Inner front wall of a benchtop PCR instrument, 1,500 a year. Positions are (x from the middle, z from the bench), mm.

- Housing: sides 337 apart inside, screwed at z 440; floor at z 12, screwed at x ±80. Both screw rows lie 13 behind the wall's front and are driven from outside.
- Deck edge behind: M3 threads (±95, 200).
- Passing through: drawer 179.2 wide, z 141 to 164.5; hands, z 203 to 310, which also reach down to a sample block behind the wall; 50 mm lamp at z 425 with its cooling air; 28 mm square motor at z 373; air for a heat sink, below the drawer.
- A carriage 147.7 wide, z 190.7 to 196.7, stops against its back.
- M4 screws: (±140, 30 and 104), (-160 and -129, 143.5), (45, 335). Hinge, M3: (-141 and -127, 215 and 365).
- Switch 14 x 20 (144.5, 143.5); button sleeves 7.1 (130.5, 132), (158.5, 155); grommet 16, for 1.5 sheet (-144.5, 143.5); sensor 8 (85, 370); earth stud M4 (135, 75).
- Door magnets grip it at (150, 215 and 370); opening takes an estimated 35 N.

Door magnets have to grip this wall, so it is steel: 1.5 mm DC01, lasered, bent and powder coated black. The grommet needs the same 1.5 mm. Paint would spoil the press fits and could insulate the earth stud, so nuts, sleeves and stud are pressed into the bare steel before painting. Their threads and bores are then covered, and so is a spot 10 mm across round the stud at the back.

- **Flanges:** one on each side and one at the foot, 22 mm deep. They stiffen a wall with large openings. Their 4.2 mm holes take self-clinching M3 nuts, because no hand can hold a loose nut inside the closed housing. The housing has 337 mm of room; about 0.08 mm of paint on each side flange would make a wall of that width 0.16 mm too wide, before any error in the bends. Each side flange therefore stands in by 0.3 mm. That makes the wall 336.4 mm across before paint and leaves 0.44 mm for the bends; the screws draw the housing's thin sides in over any gap.
- **Drawer opening:** 184 x 40 mm, which leaves 2.4 mm on each side of the drawer.
- **Carriage stop:** the opening above is only 120 mm wide, so the 147.7 mm carriage overlaps almost 14 mm of wall at each side.
- **Hands and lamp:** openings of 164 x 107 and 130 x 122 mm.
- **Air:** 19 slots of 4 x 80 mm give 19 x 4 x 80 = 6,080 mm², or about 60 cm² with rounded ends. The 3 mm bars between them keep the lower wall in one piece.
- **Screw holes:** 4.5 mm for M4 and 3.4 mm for M3.

The part in build123d (millimetres):

```python
"""Bulkhead. x and z are the brief's; y runs to the rear, and the wall's front lies at y = 2."""

import math
from build123d import *

def grid(xs, ys):
    return [(x, y) for x in xs for y in ys]


def pm(half, middle=0):
    return middle - half, middle + half


W = 340
H = 488
FOOT_H = 10
CORNER = 18
THIN, THICK = 1.5, 2  # sheet gauges; a brake bend's inner radius is its gauge
FLOOR = FOOT_H + THICK
SIDE = W / 2 - THIN  # inner face of the cover
BASE_LEG = 55
BULKHEAD_Y, LIP, LIP_Z, LIP_X = 2, 22, (185, 462), 98  # end walls and their flanges
LIP_PLAY = 0.3  # room at each side flange for paint and errors in the bends
WALL_SCREW_X, WALL_SCREW_IN, DECK_EDGE_X = pm(80), 13, pm(95)
LIP_SCREW_Z = 440
VENT, VENT_PITCH = 4, 7
CLINCH = {3: (4.2, 6.3, 1.5), 4: (5.4, 7.9, 2)}
BAND_Z = (121, 166)
BAND_MID, CAP_X = sum(BAND_Z) / 2, 144.5
PANEL_BOSSES, BEZEL_BOSSES = grid(pm(140), (30, 104)), grid(pm(15.5, -CAP_X), (BAND_MID,))
BRACKET_SCREWS = grid((-141, -127), pm(75, 290))
SHIELD_BOSSES = grid(pm(45), (388,))
STRAP_Z = 335
STRAP_SCREW = SHIELD_BOSSES[1][0], STRAP_Z
DOOR_SWITCH = (85, 370)
SWITCH_CUT = (14, 20)
BUTTON_POSTS = grid(pm(14, CAP_X), pm(11.5, BAND_MID))  # they land on the bulkhead before the switch bottoms
BUTTON_GUIDES = BUTTON_POSTS[::3]
GROMMET = (16, 12, 21, 2)
BUTTON_SLEEVE = (7.1, 5.1, 16)  # keeps the button square under a press at its corner
GUIDE_X = 90
PLATE_T = 6
DECK_Z = 197
DECK_TOP = DECK_Z + PLATE_T
CARRIAGE_PLAY = 0.3
CARRIAGE_TOP = DECK_Z - CARRIAGE_PLAY
CARRIAGE_Z = CARRIAGE_TOP - PLATE_T
HATCH_TOP = 310
TOWER_X = 60
LAMP_Z = 425
FRONT_STUD = (135, 75)
CLEAR = {2.5: 2.9, 3: 3.4, 4: 4.5, 5: 5.5, 6: 6.6}
CUT = Mode.SUBTRACT
BOTTOM = (Align.CENTER, Align.CENTER, Align.MIN)
UP = Rot()
AFT = Rot(-90, 0, 0)
LEFT = Rot(0, -90, 0)
RIGHT = Rot(0, 90, 0)


def rods(d, length, places, mode=Mode.ADD):
    with Locations(*places):
        Cylinder(d / 2, length, align=BOTTOM, mode=mode)


def circles(d, places, mode=CUT):
    with Locations(*places):
        Circle(d / 2, mode=mode)


def windows(size, places=((0, 0),), r=1, mode=CUT):
    with Locations(*places):
        RectangleRounded(*size[:2], r, mode=mode)


def level(z, points, way=UP, y=0):
    return [Pos(p[0], p[1] + y, z) * way for p in points]


def upright(y, points, way, z=0):
    return [Pos(p[0], y, p[1] + z) * way for p in points]


def sideways(x, points):
    return [Pos(side * x, *p) * way for side, way in ((-1, LEFT), (1, RIGHT)) for p in points]


def bent(plane, span, t, path, r=None):
    """Sheet that follows the square corners of its middle line, and spans a range along the plane's normal."""
    points = [Vector(p) for p in path]
    normals = [Vector(0, 0, 1).cross(b - a).normalized() * t / 2 for a, b in zip(points, points[1:])]
    outs = [normals[0], *(a + b for a, b in zip(normals, normals[1:])), normals[-1]]
    with BuildSketch() as section:
        Polygon(*[p - o for p, o in zip(points, outs)], *[p + o for p, o in zip(points, outs)][::-1], align=None)
        for p, o, a, b in zip(points[1:], outs[1:], normals, normals[1:]):
            inward = math.copysign(1, a.cross(b).Z)
            fillet(section.vertices().sort_by_distance(p - o * inward)[0], (r or t) + t)
            fillet(section.vertices().sort_by_distance(p + o * inward)[0], r or t)
    extrude(plane.offset(span[0]) * section.sketch, span[1] - span[0], dir=plane.z_dir)


def end_wall(y, way):
    """An end wall whose outer face lies at y, with three flanges that point along way."""
    middle, tip, screw = y + way * THIN / 2, y + way * LIP, y + way * WALL_SCREW_IN
    x, low, high = SIDE - LIP_PLAY - THIN / 2, FLOOR + 2 * THIN + 1, H - THIN - 0.5
    with BuildPart() as wall:
        with BuildSketch(Plane.XZ.offset(-middle)):
            windows((2 * (SIDE - 2 * THIN - 1), high - low), [(0, (low + high) / 2)], CORNER - 4, Mode.ADD)
        extrude(amount=THIN / 2, both=True)
        bent(Plane.XY, LIP_Z, THIN, [(-x, tip), (-x, middle), (x, middle), (x, tip)])
        bent(Plane.YZ, pm(LIP_X), THIN, [(tip, FLOOR + THIN / 2), (middle, FLOOR + THIN / 2), (middle, BASE_LEG)])
        rods(CLINCH[3][0], THIN, sideways(SIDE - LIP_PLAY - THIN, [(screw, LIP_SCREW_Z)]) + level(FLOOR, grid(WALL_SCREW_X, (screw,))), CUT)
        rods(CLEAR[3], THIN, upright(middle - THIN / 2, grid(DECK_EDGE_X, (DECK_Z + PLATE_T / 2,)), AFT), CUT)
    return wall.part


with BuildPart() as bulkhead:
    add(end_wall(BULKHEAD_Y, 1))
    with BuildSketch(Plane.XZ.offset(-BULKHEAD_Y)):
        windows((2 * GUIDE_X + 4, 40), [(0, BAND_MID + 2)], 2, Mode.ADD)  # drawer
        windows((2 * TOWER_X, 60), [(0, CARRIAGE_Z)], 2, Mode.ADD)  # way to the block; the carriage stops on its sides
        windows((164, HATCH_TOP - DECK_TOP), [(0, (HATCH_TOP + DECK_TOP) / 2)], 6, Mode.ADD)
        windows((130, 122), [(0, LAMP_Z - 14)], 10, Mode.ADD)  # lamp, its air and the motor below it
        windows((VENT, 80), grid([k * VENT_PITCH for k in range(-9, 10)], (78,)), 1.9, Mode.ADD)  # air to the heat sink
        windows(SWITCH_CUT, [(CAP_X, BAND_MID)], 0.3, Mode.ADD)
        circles(GROMMET[0], [(-CAP_X, BAND_MID)], Mode.ADD)  # status harness
        circles(BUTTON_SLEEVE[0], BUTTON_GUIDES, Mode.ADD)
        circles(8.4, [DOOR_SWITCH], Mode.ADD)
        circles(4, [FRONT_STUD], Mode.ADD)
        circles(CLEAR[4], [*PANEL_BOSSES, *BEZEL_BOSSES, STRAP_SCREW], Mode.ADD)
        circles(CLEAR[3], BRACKET_SCREWS, Mode.ADD)
    extrude(amount=-THIN, mode=CUT)

result = bulkhead.part
```
